- Half of a two-piece shroud round the gripper's gear unit on a palletizing robot. It hides the joint between gear case and lid and the lower part of the gearbox above.
- Two identical halves close from opposite sides.
- Datum: the middle of the gear case's lower face. The case is 214 mm long and 124 mm wide, and its lid ends 58 mm up.
- Each end face of the case has two M4 threads, 18 mm to either side of the middle and 26 mm up.
- Two upright hangers carry the gear unit by its lid and rise past the boom's lower edge. Each is 96 mm wide, centred on the case's length, and their outer faces are 60 mm to either side of the middle.
- The gearbox's joint with its motor, 130 mm up, should stay open to a fitter. The boom passes 178 mm up.
- Two or three thin cables need something to be tied to near the top.
- No load; carton dust. 40 a year.

Because both halves are the same part, the shape has to work when turned half round. A U does: a long face with two short ends that stop 0.3 mm before the middle, so the halves meet with a 0.6 mm gap.

It is 1.5 mm DC01 sheet, cut by laser, folded twice and powder-coated. The ends lie against the case, and the long face keeps 0.5 mm off it. A half whose folds are slightly too closed still goes on: its ends spring out, and the long face has room to bow inward. A half that is too short between its folds does not, because right beside them the ends can't spring. As drawn the cover has this fault: it is 214 mm long inside, just like the case, and about 0.08 mm of powder on each end leaves 213.84 mm. The inside length must become 215 mm, 0.5 mm more at each end; the screws then draw the ends in. One 5 mm hole in each end takes an M4 screw; on the other half the same hole meets the other thread.

The cover is 114 mm high and starts 2 mm below the case. It ends 112 mm above the datum, 18 mm short of the motor joint and well below the boom. Near the top of the long face are two upright slots, 24 x 6 mm and 26 mm apart. They lie 70 and 96 mm from the middle, beside the hanger, which reaches 48 mm and stands only 2.5 mm behind the sheet. A cable tie goes in through one and out through the other.

The model, in FreeCAD:

```python
"""Wrist cover. Its lower edge is on z = 0, 2 mm below the brief's datum; wrist_cover_z and wrist_screw_z are heights above the floor."""

import FreeCAD as App
import Part
from FreeCAD import Vector

cover_t = 1.5
case_l = 214
case_w = 124
wrist_cover_z, wrist_cover_h, wrist_screw_y, wrist_screw_z = 1432, 114, 18, 1460


def round_corners(shape, x, y, r):
    """Round the two upright edges at (-x, y) and (x, y)."""
    edges = [
        e for e in shape.Edges
        if abs(abs(e.CenterOfMass.x) - x) < 1e-4 and abs(e.CenterOfMass.y - y) < 1e-4
    ]
    return shape.makeFillet(r, edges)


def upright_slot(x, y, z, length, width, depth):
    """An upright slot centred on (x, y, z), going depth along +y."""
    r = width / 2
    h = length / 2 - r
    right = Part.LineSegment(Vector(x + r, y, z - h), Vector(x + r, y, z + h))
    top = Part.Arc(Vector(x + r, y, z + h), Vector(x, y, z + h + r), Vector(x - r, y, z + h))
    left = Part.LineSegment(Vector(x - r, y, z + h), Vector(x - r, y, z - h))
    bottom = Part.Arc(Vector(x - r, y, z - h), Vector(x, y, z - h - r), Vector(x + r, y, z - h))
    wire = Part.Wire([c.toShape() for c in (right, top, left, bottom)])
    return Part.Face(wire).extrude(Vector(0, depth, 0))


x, y = case_l / 2 + cover_t, case_w / 2 + cover_t + 0.5
cover = Part.makeBox(2 * x, y - 0.3, wrist_cover_h, Vector(-x, -y, 0))
inside = Part.makeBox(2 * (x - cover_t), y, wrist_cover_h + 2, Vector(-x + cover_t, -y + cover_t, -1))
cover = cover.cut(inside)
cover = round_corners(cover, x - cover_t, -y + cover_t, cover_t)
cover = round_corners(cover, x, -y, 2 * cover_t)

screw_holes = Part.makeCylinder(
    5 / 2, 2 * x, Vector(-x, -wrist_screw_y, wrist_screw_z - wrist_cover_z), Vector(1, 0, 0)
)
cover = cover.cut(screw_holes)

for slot_x in (70, 96):  # for cable ties
    cover = cover.cut(upright_slot(slot_x, -y, wrist_cover_h - 16, 24, 6, cover_t))

result = cover
Part.show(result)
```
